A servo in a helicopter's frame sets the pitch of its tail rotor, far behind. The rod between them is yours; we build 20 machines a year.

Measure from the ball joint at the servo. The other ball joint is 1,288 mm away. Both joints have an M3 female thread, 9.5 mm deep, in a shank that ends 18 mm from the ball's centre. Between them the rod slides through five guides, at 150, 415, 620, 932 and 1,190 mm, with eyes at least 6.5 mm across.

It moves about 8.5 mm each way. When the servo stalls, it pushes or pulls with 125 N. The length needs trimming once, at assembly. Play or bending would show up as a wandering tail.

Buckling decides this one. Over the full length a rod this thin would fold at under 30 N, so it relies on the guides. The longest free span is 312 mm. A 6 mm aluminium tube with a 2.4 mm bore has a second moment of 62 mm⁴, and π² × 69,000 × 62 / 312² = 434 N. That is over three times the servo's stall force.

At 6 mm it also runs in the eyes with at least 0.25 mm all round. The thick wall isn't there for strength alone: the small bore is nearly the core size of M3, so each end is opened slightly and tapped 12 mm deep, and no end fittings are needed. Studs join it to the ball joints.

The tube is sawn to 1,250 mm. That leaves 1 mm between it and each joint's shank, and turning the joints on their studs trims the length. Threadlocker then holds the studs in tube and joints, since the gaps have no room for lock nuts and a loose thread would add play. It is anodised, which also helps it slide.

The model, in build123d:

```python
"""Pushrod, along Z from its tail end. The ball joint at the servo, the brief's datum, is centred 19 beyond the other end."""

from build123d import *

Z = Vector(0, 0, 1)
CUT = Mode.SUBTRACT


def at(origin, z=Z, x=None):
    """The place whose own Z (and X) point that way."""
    return Location(Plane(origin=origin, z_dir=z, x_dir=x) if x is not None else Plane(origin=origin, z_dir=z))


def outline(points, radius=0):
    """A polygon; a corner (u, v, r) has a radius of its own."""
    if sum(a[0] * b[1] - a[1] * b[0] for a, b in zip(points, [*points[1:], points[0]])) < 0:
        points = points[::-1]
    with BuildSketch() as sketch:
        Polygon(*[p[:2] for p in points], align=None)
        for p in points:
            if r := p[2] if len(p) > 2 else radius:
                fillet(sketch.vertices().sort_by_distance((p[0], p[1], 0))[0], r)
    return sketch.sketch


def boss(start, way, d, length, mode=Mode.ADD):
    with Locations(at(start, way)):
        Cylinder(d / 2, length, align=(Align.CENTER, Align.CENTER, Align.MIN), mode=mode)


def hole(start, way, d, depth):
    boss(start, way, d, depth, CUT)


def spin(profile, mode=Mode.ADD):
    """Turns a profile of (radius, z) about Z."""
    revolve(Plane.XZ * outline(profile), Axis.Z, mode=mode)


def ring_profile(bore, d, z0, z1):
    return [(bore / 2, z0), (d / 2, z0), (d / 2, z1), (bore / 2, z1)]


FRAME_HALF = 40
BALL_HALF = 5.5
ROD_END_LENGTH = 18
SERVO_HORN_FACE = 18
SERVO_SPACER = 15
TAIL_HORN = 16
TAIL_SERVO_X, TAIL_SERVO_Z = -330, 406
INNER_SERVO_Y = FRAME_HALF - SERVO_SPACER
PUSHROD_Y = INNER_SERVO_Y - SERVO_HORN_FACE - BALL_HALF
TAIL_X = -1650
RING_Y = -46
CRANK_OUT, CRANK_Z = 32, 413.5
CRANK_PIVOT = Vector(TAIL_X + CRANK_OUT, RING_Y, CRANK_Z)
PUSHROD_FRONT, PUSHROD_REAR = Vector(TAIL_SERVO_X, PUSHROD_Y, TAIL_SERVO_Z + TAIL_HORN), Vector(CRANK_PIVOT.X, PUSHROD_Y, CRANK_Z + BALL_HALF)
PUSHROD_LENGTH = round((PUSHROD_FRONT - PUSHROD_REAR).length) - 2 * ROD_END_LENGTH - 2
PUSHROD_TUBE, PUSHROD_THREAD = (6, 1.8), 12


def tube(d, wall, z0, z1):
    spin(ring_profile(d - 2 * wall, d, z0, z1))


with BuildPart() as part:
    tube(*PUSHROD_TUBE, 0, PUSHROD_LENGTH)
    hole((0, 0, 0), Z, 3, PUSHROD_THREAD)
    hole((0, 0, PUSHROD_LENGTH), -Z, 3, PUSHROD_THREAD)

result = part.part
```
